To lock a camera's tilting back, the user tightens one of these by hand on each side. Counting inward from the face it bears on, there is a loose brass washer 1 mm thick and 16 mm across, a mahogany cheek 7 mm thick with an arc slot 4.6 mm wide, a 0.1 mm gap, and a brass bush tapped M4 from 8.1 to 17.5 mm. The bellows lies beyond the bush and must not be touched. The ends of the slot stop the tilt against the stud, which is to be 4 mm across there. A push on the back asks for 32 N of grip at the slot, and a strong hand may apply 0.5 N m. Used outdoors, often with cold fingers; 400 a year.

The stud is 16 mm long. It engages nearly 8 mm of the bush, about two diameters, and ends 1.5 mm short of the bellows side. Its first 5 mm are left plain at 4 mm, so that smooth metal meets most of the slot's end.

A turn of 0.5 N m pulls 0.5 / (0.2 x 0.004) = 625 N. On the thread's stress area of 8.8 mm² that is 71 MPa, which brass stands easily. Even 0.3 N m gives 375 N, and at a friction of 0.15 a single face holds 56 N, more than the 32 N asked for.

The head is 20 mm across and 6 mm thick, with a knurled rim, so 0.5 N m takes 25 N from each of two fingers. A neck 9 mm across and 3 mm long keeps the fingertips off the cheek.

I turn it in one piece from free-cutting brass and blacken it. Stud, thread and knurl are cut in one chucking, then the head is faced and chamfered.

The part in CadQuery (millimetres):

```python
"""Tilt knob."""

import cadquery as cq

KNOB_D, KNOB_T = 20, 6


def turned(*points):
    """A half section of (radius, z) corners, revolved."""
    return cq.Workplane("XZ").polyline(points).close().revolve(360, (0, 0), (0, 1))


def knob_outline(d, thickness, neck_d, neck_l):
    """Neck and knurled head, from the face that bears."""
    r, top = d / 2, neck_l + thickness
    return [(neck_d / 2, 0), (neck_d / 2, neck_l), (r - 0.6, neck_l), (r, neck_l + 0.6), (r, top - 1), (r - 1, top), (0, top)]


TILT_STUD = 16
d = KNOB_D
thickness = KNOB_T
neck_d = 9
neck_l = 3
stud = TILT_STUD

result = turned((0, -stud), (1.5, -stud), (2, 0.5 - stud), (2, 0), *knob_outline(d, thickness, neck_d, neck_l))
```
